The two rear suspension arms of a petrol buggy swing on 5.95 mm pins. This part holds the pins' front ends to the deck. Measure from the deck's top (z = 0), the car's centreline (x = 0) and the arms' front ends (y = 0, rearward positive).

- Pins: x = ±43, z = 10, running along y. Their clips sit at y = -10.3.
- Deck: 4.4 mm countersunk holes at x = ±30, y = -5.2, reached from below.
- A gear turns just behind: 75 mm over its teeth, centre at y = 26, z = 39.3, between x = 11.2 and 21.2. Nothing may touch it.
- Full drive puts about 160 N sideways on each pin here.

Expect stones, mud and oil. We build 2,000 cars a year, with one in each.

The gear decides the outline. It dips low over the middle of this part, so the centre is only 9 mm high, while the sides rise to 18 mm round the pins. The middle then stays 2.6 mm from the tooth tips. The side that rises next to the gear, from x = 22, is nearer: 1.9 mm from the teeth's ends.

The low middle still ties both sides together, so one moulding sets the distance between the pins. It is PA6-GF30, which stands oil and wet, injection moulded with 1° of draft each way from the middle.

The thickness is 10 mm, to fill the 10.3 mm between arm and clip with a little play. Inside a 3 mm rim the web is 3.6 mm, which keeps the walls even. The pins lie in 13.5 mm bosses bored 6.1; 160 N there is under 3 MPa.

Tapping screws of 4.2 mm come up into 14 mm deep pilots in two columns. A side core forms them.

The part in CadQuery (millimetres):

```python
"""Rear holder. Here the deck's top is z = 36, and y = 0 is the middle of the thickness, 5.2 mm in front of the arms' front ends."""

from math import radians, tan
import cadquery as cq

DECK = 36
DRAFT = 1
WEB = 3.6
RIB = 3
HOLDER = 10
PILOT = 3.4
PILOT_DEPTH = 14
PIN_HOLE = 6.1
PIN_TUBE = 12
REAR_PIN = (43, 46)
REAR_FEET = 30


def rounded(face, x, radius):
    """The face with its corners at x and -x rounded."""
    corners = [v for v in face.Vertices() if abs(abs(v.X) - x) < 1e-4]
    return face.fillet2D(radius, corners)


def mirrored(half):
    """The corners of a half outline, and those of its mirror image."""
    return [*half, *((-x, z) for x, z in reversed(half))]


def prism(wire, start, end):
    """The outline drawn from y = start to y = end, narrowing with draft."""
    narrowed = wire.offset2D(-abs(end - start) * tan(radians(DRAFT)), "intersection")[0]
    sections = [
        wire.moved(cq.Location((0, start, 0))),
        narrowed.moved(cq.Location((0, end, 0))),
    ]
    return cq.Workplane(obj=cq.Solid.makeLoft(sections, True))


# A holder's plate: a web inside a rim
corners = mirrored([(46, DECK), (51, 46), (47, 54), (25, 54), (22, 45)])
plate = cq.Face.makeFromWires(
    cq.Wire.makePolygon([cq.Vector(x, 0, z) for x, z in corners], close=True)
)
plate = rounded(rounded(plate, 51, 6), 47, 4)
pocket = plate.outerWire().offset2D(-RIB)[0]  # its upper inner corners are sharp
rim = rounded(plate, 25, 3).outerWire()

result = prism(rim, 0, HOLDER / 2).union(prism(rim, 0, -HOLDER / 2))
for way in (1, -1):
    result = result.cut(prism(pocket, way * HOLDER / 2, way * WEB / 2))

# Upright bosses for screws that come up through the chassis plate
feet = cq.Workplane("XY", origin=(0, 0, DECK)).pushPoints([(REAR_FEET, 0), (-REAR_FEET, 0)])
result = result.union(feet.circle(8.6 / 2).extrude(PILOT_DEPTH + 2))

# Cored holes, PILOT across half way down, with draft
taper = PILOT_DEPTH * tan(radians(0.6))
result = result.cut(feet.circle((PILOT + taper) / 2).extrude(PILOT_DEPTH, taper=0.6))

# Pin eyes
x, z = REAR_PIN
eyes = cq.Workplane("XZ").pushPoints([(x, z), (-x, z)])
result = result.union(
    eyes.circle((PIN_TUBE + 1.5) / 2).extrude(HOLDER / 2, both=True, taper=DRAFT)
)
result = result.cut(eyes.circle(PIN_HOLE / 2).extrude(HOLDER, both=True))
```
